This end of the servo motor carries the rear bearing, brake and resolver, and houses the wiring. Datum: joint face z=0, z rearward, x/y from the shaft.

Stator housing: 142 bore, 9 deep, M8 threads at (−40,70.5) and quarter turns, 5 mm dowel at (71.5,−28). Brake: 105.8 diameter, back at z=4; M5 threads at 60/180/300° and dowel at 0° on a 94 circle; 13 N m. Bearing: 47×14 from z=6, sliding; wave spring 2.2 high behind. Resolver: 52.4×4 flange at z=25; M4 clamp screws on radius 32.5 at 0/120/240°. Connector brackets: M4 at (4.5,±36.5) and (4.5,±61.5); earth M4 at (−56,−22); all z=12. Cover: z=45.5, M5 at (40,70.5), quarter turns and (70.5,27); 3 mm pegs at (73,−26) and (73,14). Harness plate: 55×31 on the +x side, centre y=−7, z=26, M4 46 apart. Wired plugs, 30×8, must pass from the front. Splash; 6,000 yearly.

So many seats and bosses at 6,000 a year justify a die casting in A380. The fits, seats, joint faces and holes are then machined.

A web, 4 mm thick behind the brake and 3 mm round it, carries the brake in front and a central hub behind. The hub holds bearing, wave spring and resolver in line, and the space round it becomes the connection box. Three ribs tie it to the wall.

The bearing slides, so its outer ring could creep. A 50.4 mm groove squeezes a 47 x 2 O-ring by 15% to stop that.

A 35 × 10.5 mm slot in the web lets the wired plugs through. The harness opening is 36 × 24 mm in a flat seat, and its M4 holes are blind to keep the box tight.

The M8 screws sit on 9 mm ears in open corner pockets. Cores from the front take out the lumps under the cover screws, where thick metal would turn porous.

CAD program (CadQuery, mm):

```python
"""Rear housing."""

import math
import cadquery as cq

FLANGE = 154
FLANGE_T = 18
BODY = 154  # across the flats
BODY_D = 156  # round part between the lobes
LOBE_W = 93
LOBE_R = 7
LOBE_ROOT_R = 5
HOUSING_L = 120
TIE = (-40, 70.5)  # housing screw in the top lobe; the others follow as a pinwheel
TIE_HOLE = 9
DOWEL = (5, 10)  # clocks flange, rear housing and brake
REAR_DOWEL = (71.5, -28)
DOWEL_OUT = 4
DOWEL_PLAY = 0.2  # in flange and rear housing, which their spigots centre
SPIGOT_D = 142
SPIGOT_L = 8
SPIGOT_PLAY = 0.05  # H7/g6
REAR_SPIGOT_BORE = 133  # leaves the plugs a way past the brake
SPIGOT_RING = (139, 2)
SPIGOT_GROOVE_W = 2.8
REAR_L = 45.5
REAR_DRAFT = 0.75
POCKET_DRAFT = 1
CORE_DRAFT = 2
REAR_STOCK = 0.5  # left on the casting for machining
REAR_WALL = 4
LOBE_CORE = (7.5, 30)  # takes the lump out under a cover screw: diameter and depth
HUB_CORE = (5.5, 13)  # and under a resolver clamp
REAR_EAR_T = 9
TIE_POCKET_R = 7
POCKET_EDGE_R = 2.5  # blends the pockets' long edges, and runs on through gasket and cover
BRAKE_SEAT_Z = 4
BRAKE_PILOT_L = 2
WEB_Z = 8  # floor of the connection box behind the brake
FLOOR_Z = 5  # and round it
REAR_BEARING = (20, 47, 14)  # 6204
REAR_BEARING_GAP = 2  # between brake and bearing
CREEP_GROOVE = (50.4, 2.6)  # diameter and width: a squeeze of 15%
WAVE = (39.2, 46.6, 0.7, 2.2)  # wave spring: bore, outside, sheet, working height
REAR_THROAT_D = 39
REAR_HUB_D = 59
RESOLVER_SEAT_Z = 25
REAR_RIB = (3.5, 11)  # width and height
REAR_RIB_ANGLES = (30, 210, 330)
BOSS_D = 9
BOSS_H = 4
LEAD_SLOT = (35, 10.5)  # passes the plugs of stator and brake before the grommet is in
LEAD_SLOT_R = 59.5
LEAD_SLOT_ANGLE = 165
LEAD_SLOT_DRAFT = 4
LEAD_PAD = 3  # flat rim round the slot
EARTH_AT = (-56, -22)
OPENING = (36, 24)  # passes the plugs of the robot's harness, on the far side
OPENING_SEAT = (56, 32, 0.8)  # takes the harness's gland plate
OPENING_AT = (-7, 26)  # y and z
OPENING_SCREW_PITCH = 46
OPENING_M4 = (5, 6.1)  # thread and drill, blind so that nothing passes the gland's seal
OPENING_WALL = 8
COVER_BOSS_R = 7  # metal round a cover screw
FIFTH_SCREW_Y = 27  # beside the cable opening
PEGS = ((73, -26), (73, 14))  # they locate gasket and cover; turned wrongly, the cover stands off on them
PEG_HOLE = (3.5, 3.5)  # diameter and depth
BRAKE_D = 106
BRAKE_PCD = 94  # screws, spacers and springs
BRAKE_FIXING_ANGLES = (60, 180, 300)
BRAKE_DOWEL_ANGLE = 0
RESOLVER_D = 52.4  # size 21
RESOLVER_FLANGE_T = 4
CLAMP_GAP = 0.2  # the resolver's flange stands proud of the hub, so that the clamps bear on it
CLAMP_R = 32.5
CLAMP_ANGLES = (0, 120, 240)
BRACKET_AT = ((-6, 49), (-6, -49))  # power over brake, signal over thermistors
BRACKET_HOLE_AT = (10.5, 12.5)
THREADS = {4: (0.7, 3.3, 4.5), 5: (0.8, 4.2, 5.5), 8: (1.25, 6.8, 9)}  # pitch, core drill, clearance hole
M4_DEPTH, M5_DEPTH = 8, 11  # of blind threads
REAR_Z = FLANGE_T + HOUSING_L
REAR_BEARING_Z = REAR_Z + BRAKE_SEAT_Z + REAR_BEARING_GAP
CREEP_RING_Z = REAR_BEARING_Z + REAR_BEARING[2] / 2
WAVE_Z = REAR_BEARING_Z + REAR_BEARING[2]
RESOLVER_Z = REAR_Z + RESOLVER_SEAT_Z
CLAMP_Z = RESOLVER_Z + RESOLVER_FLANGE_T
REAR_HUB_Z = CLAMP_Z - CLAMP_GAP - REAR_Z


def tan(angle):
    return math.tan(math.radians(angle))


def polar(radius, angle):
    return radius * math.cos(math.radians(angle)), radius * math.sin(math.radians(angle))


def on_circle(diameter, angles):
    return [polar(diameter / 2, angle) for angle in angles]


def pinwheel(x, y):
    """A point and its three quarter turns."""
    return [(x, y), (-y, x), (-x, -y), (y, -x)]


TIES = pinwheel(*TIE)
FREE_LOBES = pinwheel(-TIE[0], TIE[1])
FIFTH_SCREW = (TIE[1], FIFTH_SCREW_Y)
COVER_SCREWS = [*FREE_LOBES, FIFTH_SCREW]
BRAKE_FIXINGS = on_circle(BRAKE_PCD, BRAKE_FIXING_ANGLES)
BRAKE_DOWEL = polar(BRAKE_PCD / 2, BRAKE_DOWEL_ANGLE)
CLAMP_SCREWS = on_circle(2 * CLAMP_R, CLAMP_ANGLES)
BRACKET_SCREWS = [(x + BRACKET_HOLE_AT[0], y + side * BRACKET_HOLE_AT[1]) for x, y in BRACKET_AT for side in (1, -1)]
OPENING_SCREWS = [(OPENING_AT[0] + side * OPENING_SCREW_PITCH / 2, OPENING_AT[1]) for side in (1, -1)]
OPENING_SEAT_X = BODY / 2 - OPENING_SEAT[2]
REAR_TOP_INSET = (REAR_L + REAR_STOCK) * tan(REAR_DRAFT)
POCKET_TOP_GROWTH = (REAR_L - REAR_EAR_T) * tan(POCKET_DRAFT)


def half_section(*profiles):
    """The closed outline through lists of (diameter, z), to revolve about z."""
    return cq.Workplane("XZ").polyline([(d / 2, z) for profile in profiles for d, z in profile]).close()


def band(inside, outside, z0, z1):
    return half_section([(inside, z0), (outside, z0), (outside, z1), (inside, z1)])


def blind_hole(d, depth, core, core_depth):
    """Cutter, from z = 0 down: a tapped or reamed hole, and the drilled one that runs on below it."""
    return half_section([(0, 0), (d, 0), (d, -depth), (core, -depth), (core, -core_depth), (0, -core_depth - core / 2 / tan(70))]).revolve()


def drill_depth(d, depth):
    return depth + 3 * THREADS[d][0]


def tapped_hole(d, depth):
    return blind_hole(d, depth, THREADS[d][1], drill_depth(d, depth))


def drilled_hole(d, depth):
    """Cutter, from z = 0 down, with the drill's point."""
    return half_section([(0, 0), (d, 0), (d, -depth), (0, -depth - d / 2 / tan(70))]).revolve()


def dowel_socket():
    """The hole for the free end of a dowel."""
    return drilled_hole(DOWEL[0] + DOWEL_PLAY, DOWEL_OUT + 0.5)


def drafted_pin(d, height, angle):
    """A round pin from z = 0, up or down, that narrows by the draft angle."""
    return half_section([(0, 0), (d, 0), (d - 2 * abs(height) * tan(angle), height), (0, height)]).revolve()


def placed(tool, points, z):
    """Copies of a tool at these points, at that height."""
    return cq.Workplane("XY", origin=(0, 0, z)).pushPoints(points).eachpoint(lambda loc: tool.val().moved(loc), True)


def body_outline(inset=0.0):
    """The section of the body: a round tube with four flat lobes."""
    flat, lobe, radius = BODY / 2 - inset, LOBE_W / 2 - inset, BODY_D / 2 - inset
    corner, root = LOBE_R - inset, LOBE_ROOT_R + inset
    root_x, root_y = math.sqrt((radius + root) ** 2 - (lobe + root) ** 2), lobe + root
    touch_x, touch_y = (v * radius / (radius + root) for v in (root_x, root_y))
    quarter = [(flat, lobe - corner), (flat - corner, lobe), (root_x, lobe), (touch_x, touch_y),
               (touch_y, touch_x), (lobe, root_x), (lobe, flat - corner), (lobe - corner, flat)]
    outline = cq.Workplane("XY").moveTo(flat, corner - lobe)
    for k in range(4):
        p = [pinwheel(x, y)[k] for x, y in quarter]
        outline = (
            outline.lineTo(*p[0])
            .tangentArcPoint(p[1], relative=False)
            .lineTo(*p[2])
            .tangentArcPoint(p[3], relative=False)
            .tangentArcPoint(p[4], relative=False)
            .tangentArcPoint(p[5], relative=False)
            .lineTo(*p[6])
            .tangentArcPoint(p[7], relative=False)
        )
    return outline.close().val()


def hub_outline(spread, inset=0.0):
    """The section of the bearing hub, with the bosses of the resolver clamps."""
    hub, boss, root = REAR_HUB_D / 2 + spread - inset, BOSS_D / 2 + spread - inset, 2 + inset
    a, b = hub + root, boss + root
    swing = math.degrees(math.acos((a**2 + CLAMP_R**2 - b**2) / (2 * a * CLAMP_R)))
    outline = cq.Workplane("XY").moveTo(*polar(hub, CLAMP_ANGLES[0] - 120 + swing))
    for angle in CLAMP_ANGLES:
        centre = cq.Vector(*polar(CLAMP_R, angle))
        start, end = (centre * (root / b) + cq.Vector(*polar(a, angle + side * swing)) * (boss / b) for side in (-1, 1))
        outline = (
            outline.threePointArc(polar(hub, angle - 60), polar(hub, angle - swing))
            .tangentArcPoint(start, relative=False)
            .tangentArcPoint(end, relative=False)
            .tangentArcPoint(polar(hub, angle + swing), relative=False)
        )
    return outline.close().val()


def corner_relief(x, y, radius):
    """Room of that radius round a screw, open toward the nearest corner of the body, as (x, y, corner radius)."""
    size = 40
    x, y = x + math.copysign(size / 2 - radius, x), y + math.copysign(size / 2 - radius, y)
    return [(x + i * size / 2, y + j * size / 2, radius) for i, j in ((-1, -1), (-1, 1), (1, 1), (1, -1))]


def box_corners():
    """The inside of the connection box at its rim, clockwise, as (x, y, corner radius)."""
    flat, pad = BODY / 2 - REAR_TOP_INSET - REAR_WALL, BODY / 2 - OPENING_WALL
    wall, floor = (abs(v) - TIE_POCKET_R - POCKET_TOP_GROWTH - REAR_WALL for v in TIE)
    lobe, lobe_root = (abs(v) - COVER_BOSS_R for v in TIE)
    bend = [(*polar(BODY_D / 2 - REAR_WALL, 48), 30), (floor, 45, 4)]
    side = [(-wall, floor, 10), (-wall, flat, 3), (lobe, flat, 3), (lobe, lobe_root, 3), *bend]
    fifth = [(-wall - 6, floor, 8), (-wall + 1, lobe_root, 3), (-FIFTH_SCREW_Y + 4, lobe_root, 4), (-FIFTH_SCREW_Y + 9, pad, 4)]
    opening_side = [*fifth, (lobe, pad, 2.5), (lobe, lobe_root, 2.5), *bend]
    return [(*pinwheel(x, y)[-k], r) for k, points in enumerate((side, opening_side, side, side)) for x, y, r in points]


def rounded_polygon(points, inset=0.0):
    """The outline through clockwise (x, y, corner radius), moved inward by the inset."""
    at = [cq.Vector(x, y, 0) for x, y, _ in points]
    arcs = []
    for k, (_, _, r) in enumerate(points):
        before = (at[k] - at[k - 1]).normalized()
        after = (at[(k + 1) % len(at)] - at[k]).normalized()
        turn, spread = before.cross(after).z, 1 + before.dot(after)
        corner = at[k] + (before + after).cross(cq.Vector(0, 0, 1)) * (inset / spread)
        length = (r + math.copysign(inset, turn)) * abs(turn) / spread
        arcs.append((corner - before * length, corner + after * length))
    outline = cq.Workplane("XY").moveTo(arcs[-1][1].x, arcs[-1][1].y)
    for start, end in arcs:
        outline = outline.lineTo(start.x, start.y).tangentArcPoint(end, relative=False)
    return outline.close().val()


def lead_slot(length, width):
    slot = cq.Workplane("XY").center(LEAD_SLOT_R, 0).slot2D(length, width, 90).val()
    return slot.rotate(cq.Vector(0, 0, 0), cq.Vector(0, 0, 1), LEAD_SLOT_ANGLE)


def drafted(outline, z, height, angle):
    """A prism from the outline, a function of its inset, at z, up or down, that narrows by the draft angle."""
    near = outline(0.0).translate(cq.Vector(0, 0, z))
    far = outline(abs(height) * tan(angle)).translate(cq.Vector(0, 0, z + height))
    return cq.Workplane(obj=cq.Solid.makeLoft([near, far], True))


BEYOND = 2 * FLANGE  # a diameter outside every piece
WAVE_SEAT_Z = WAVE_Z + WAVE[3] - REAR_Z
WEB_FRONT_Z = BRAKE_SEAT_Z - BRAKE_PILOT_L
REAR_SPIGOT = [(SPIGOT_D - 1, -SPIGOT_L), (SPIGOT_D - SPIGOT_PLAY, 1 - SPIGOT_L), (SPIGOT_D - SPIGOT_PLAY, 0)]
REAR_GROOVE = (SPIGOT_RING[0], -(SPIGOT_L + SPIGOT_GROOVE_W) / 2, -(SPIGOT_L - SPIGOT_GROOVE_W) / 2)
REAR_BEARING_BORE = [(REAR_SPIGOT_BORE, -SPIGOT_L), (REAR_SPIGOT_BORE, WEB_FRONT_Z), (BRAKE_D + 1, WEB_FRONT_Z), (BRAKE_D, WEB_FRONT_Z + 0.5),
                     (BRAKE_D, BRAKE_SEAT_Z), (REAR_BEARING[1] + 1, BRAKE_SEAT_Z), (REAR_BEARING[1], BRAKE_SEAT_Z + 1), (REAR_BEARING[1], WAVE_SEAT_Z), (REAR_THROAT_D, WAVE_SEAT_Z)]
BEARING_GROOVE = (CREEP_GROOVE[0], CREEP_RING_Z - REAR_Z - CREEP_GROOVE[1] / 2, CREEP_RING_Z - REAR_Z + CREEP_GROOVE[1] / 2)
REAR_RESOLVER_BORE = [(RESOLVER_D + 1, REAR_HUB_Z), (RESOLVER_D, REAR_HUB_Z - 0.5), (RESOLVER_D, RESOLVER_SEAT_Z), (REAR_THROAT_D, RESOLVER_SEAT_Z)]


def rear_casting():
    """The rear housing as it leaves the die, parted at its front face."""
    s, lean = REAR_STOCK, 2 * tan(CORE_DRAFT)
    top, hub_top, web_front = REAR_L + s, REAR_HUB_Z + s, WEB_FRONT_Z - s
    casting = drafted(body_outline, -s, top + s, REAR_DRAFT)
    for tie in TIES:
        relief = corner_relief(*tie, TIE_POCKET_R + POCKET_TOP_GROWTH)
        casting = casting.cut(drafted(lambda inset: rounded_polygon(relief, inset), top, REAR_EAR_T - top, POCKET_DRAFT))

    # long edges between the pockets and the outside
    pocket_edges = [*pinwheel(TIE[0] + TIE_POCKET_R, BODY / 2), *pinwheel(-LOBE_W / 2, TIE[1] - TIE_POCKET_R)]

    def is_pocket_edge(edge):
        c = edge.Center()
        return REAR_EAR_T + 1 < c.z < top - 1 and any(math.hypot(c.x - x, c.y - y) < 1 for x, y in pocket_edges)

    casting = casting.edges().filter(is_pocket_edge).fillet(POCKET_EDGE_R)

    casting = casting.cut(drafted(lambda inset: rounded_polygon(box_corners(), inset), top, FLOOR_Z - top, CORE_DRAFT))
    casting = casting.union(half_section([(0, FLOOR_Z), (BRAKE_D + 9, FLOOR_Z), (BRAKE_D + 1, WEB_Z), (0, WEB_Z)]).revolve())
    # bearing hub, with the bosses of the resolver clamps
    spread = (hub_top - WEB_Z) * tan(CORE_DRAFT)
    casting = casting.union(drafted(lambda inset: hub_outline(spread, inset), WEB_Z, hub_top - WEB_Z, CORE_DRAFT))
    casting = casting.edges().filter(lambda e: any(abs(e.Center().z - z) < 0.01 for z in (FLOOR_Z, WEB_Z))).fillet(0.8)

    # bosses for the brackets and the earth screw
    boss = drafted_pin(BOSS_D + 1, WEB_Z + BOSS_H + s - FLOOR_Z, 2 * CORE_DRAFT)
    casting = casting.union(placed(boss, [*BRACKET_SCREWS, EARTH_AT], FLOOR_Z))
    # seat of the grommet
    casting = casting.union(
        drafted(lambda inset: lead_slot(*(size + 2 * LEAD_PAD - 2 * inset for size in LEAD_SLOT)), WEB_Z, FLOOR_Z - WEB_Z, -LEAD_SLOT_DRAFT)
    )
    # ribs from hub to wall
    rib = (
        cq.Workplane("XY", origin=(REAR_HUB_D / 2 - 1, 0, FLOOR_Z))
        .rect((BODY - REAR_HUB_D) / 2 - 2, REAR_RIB[0], centered=(False, True))
        .extrude(REAR_RIB[1], taper=1.5 * CORE_DRAFT)
    )
    for angle in REAR_RIB_ANGLES:
        casting = casting.union(rib.rotate((0, 0, 0), (0, 0, 1), angle))
    casting = casting.union(
        half_section([(0, -SPIGOT_L - s), (SPIGOT_D + 2 * s, -SPIGOT_L - s), (SPIGOT_D + 2 * s + SPIGOT_L * lean, -s), (0, -s)]).revolve()
    )

    recess, seat = REAR_SPIGOT_BORE - 2 * s, REAR_BEARING[1] - 1.5 * s
    front_core = [(0, -SPIGOT_L - s), (recess, -SPIGOT_L - s), (recess - 1, web_front), (BRAKE_D - 2 * s, web_front), (BRAKE_D - 3 * s, BRAKE_SEAT_Z - s),
                  (seat, BRAKE_SEAT_Z - s), (seat - (WAVE_SEAT_Z - BRAKE_SEAT_Z) * lean, WAVE_SEAT_Z - s)]
    rear_core = [(REAR_THROAT_D - 3 * s, WAVE_SEAT_Z - s), (REAR_THROAT_D - 2 * s, RESOLVER_SEAT_Z + s), (RESOLVER_D - 3 * s, RESOLVER_SEAT_Z + s), (RESOLVER_D - 2 * s, hub_top), (0, hub_top)]
    casting = casting.cut(half_section(front_core, rear_core).revolve())
    for screws, thread, depth, core, root, face in ((COVER_SCREWS, 5, M5_DEPTH, LOBE_CORE, -s, top), (CLAMP_SCREWS, 4, M4_DEPTH, HUB_CORE, BRAKE_SEAT_Z - s, hub_top)):
        casting = casting.cut(placed(drafted_pin(*core, CORE_DRAFT), screws, root))
        # leads for the core drill
        casting = casting.cut(placed(drafted_pin(THREADS[thread][1] - 0.3, -depth, CORE_DRAFT), screws, face))
    # way for the stator and brake leads
    return casting.cut(
        drafted(lambda inset: lead_slot(*(size - 2 * inset for size in LEAD_SLOT)), WEB_Z, web_front - WEB_Z, LEAD_SLOT_DRAFT)
    )


rim = [(BEYOND, 0), (BEYOND, REAR_L), (2 * CLAMP_R + 2 * BOSS_D, REAR_L), (2 * CLAMP_R + 2 * BOSS_D, REAR_HUB_Z)]
housing = (
    rear_casting()
    .intersect(half_section(REAR_SPIGOT, rim, REAR_RESOLVER_BORE, REAR_BEARING_BORE[::-1]).revolve())
    .cut(band(REAR_GROOVE[0], BEYOND, *REAR_GROOVE[1:]).revolve())
    .cut(band(0, *BEARING_GROOVE).revolve())
    .cut(cq.Workplane("XY").pushPoints(TIES).circle(TIE_HOLE / 2).extrude(REAR_EAR_T))
    .cut(cq.Workplane("XY").pushPoints(BRAKE_FIXINGS).circle(THREADS[5][2] / 2).extrude(WEB_Z))
    .cut(cq.Workplane("XY").pushPoints([BRAKE_DOWEL]).circle((DOWEL[0] + DOWEL_PLAY) / 2).extrude(WEB_Z))
)

# spot faces
housing = housing.cut(
    cq.Workplane("XY", origin=(0, 0, WEB_Z + BOSS_H)).pushPoints([*BRACKET_SCREWS, EARTH_AT]).circle(BOSS_D / 2 + 1.5).extrude(REAR_STOCK)
)
# M4 through
housing = housing.cut(cq.Workplane("XY").pushPoints([*BRACKET_SCREWS, EARTH_AT]).circle(4 / 2).extrude(WEB_Z + BOSS_H))

housing = (
    housing.cut(placed(tapped_hole(4, M4_DEPTH), CLAMP_SCREWS, REAR_HUB_Z))
    .cut(placed(tapped_hole(5, M5_DEPTH), COVER_SCREWS, REAR_L))
    .cut(placed(drilled_hole(*PEG_HOLE), PEGS, REAR_L))
    .cut(dowel_socket().rotate((0, 0, 0), (1, 0, 0), 180).translate((*REAR_DOWEL, 0)))
)

opening_plane = cq.Workplane("YZ", origin=(OPENING_SEAT_X, 0, 0))
opening_screw = blind_hole(4, OPENING_M4[0], THREADS[4][1], OPENING_M4[1])
housing = (
    housing.cut(cq.Workplane("YZ", origin=(OPENING_SEAT_X, 0, 0)).center(*OPENING_AT).slot2D(*OPENING_SEAT[:2]).extrude(OPENING_SEAT[2]))
    .cut(cq.Workplane("YZ", origin=(OPENING_SEAT_X, 0, 0)).center(*OPENING_AT).slot2D(*OPENING).extrude(-OPENING_WALL - 2))
    .cut(opening_plane.pushPoints(OPENING_SCREWS).eachpoint(lambda loc: opening_screw.val().moved(loc), True))
)

result = housing
```
